We need a vent for the front wall of a small outdoor rover's electronics box. The wall is 3 mm thick and has a rectangular opening 28.4 wide and 25.4 high. Take the opening's centre on the wall's inner face as datum. On the inside, a bracket starts 17 mm above it; elsewhere there is room.

The vent must pass air through at least 150 mm² and keep out gravel over 2.5 mm. Nothing may stand proud of the wall outside, where it would catch on crops. It can be fitted from inside the box. Expect sun, splashes and now and then a finger pushing from outside with 20 N. It isn't taken out again. Ten a year.

The outside has to be flush, so the lip goes inside. The body is 28 x 25 and 3 mm deep, which fills the wall with 0.2 mm of play a side. The lip is 4 mm wide all round and 1.6 thick, and its top edge lies 16.5 above the centre, under the bracket.

Five columns and six rows of openings, each 3.7 x 2.0, stop the gravel by their height and leave 30 × 3.7 × 2.0 = 220 mm² for air. The bars between them are 1.6 mm wide.

A finger pushes the grille inward, off the wall, so glue under the lip has to hold it. The lip offers about 467 mm², and 20 N makes 0.04 MPa. I print it in PETG, lip down, so every opening is a straight upright hole and needs no support.

CAD program (build123d, mm):

```python
"""Narrow grille."""

from build123d import *

WALL = 3
VENTS = {"narrow": (-45, 174, 28, 25), "wide": (55, 173, 45, 22)}  # x, z, width, height
VENT_BAR, VENT_PITCH, VENT_LIP = 1.6, 3.6, 4


def block(x, y, z, mode=Mode.ADD):
    """A box between limits."""
    with Locations([(sum(x) / 2, sum(y) / 2, sum(z) / 2)]):
        Box(abs(x[1] - x[0]), abs(y[1] - y[0]), abs(z[1] - z[0]), mode=mode)


def span(half, at=0):
    return (at - half, at + half)


def grille(width, height):
    """Set in the front wall from inside and glued by its lip."""
    columns, rows = round((width - VENT_BAR) / (1.5 * VENT_PITCH)), int((height - VENT_BAR) / VENT_PITCH)
    step = (width - VENT_BAR) / columns
    with BuildPart() as vent:
        block(span(width / 2 + VENT_LIP), span(height / 2 + VENT_LIP), (-1.6, 0))
        block(span(width / 2), span(height / 2), (0, WALL))
        with GridLocations(step, VENT_PITCH, columns, rows):
            Box(step - VENT_BAR, VENT_PITCH - VENT_BAR, 4 * WALL, mode=Mode.SUBTRACT)
    return vent.part


result = grille(*VENTS['narrow'][2:])
```
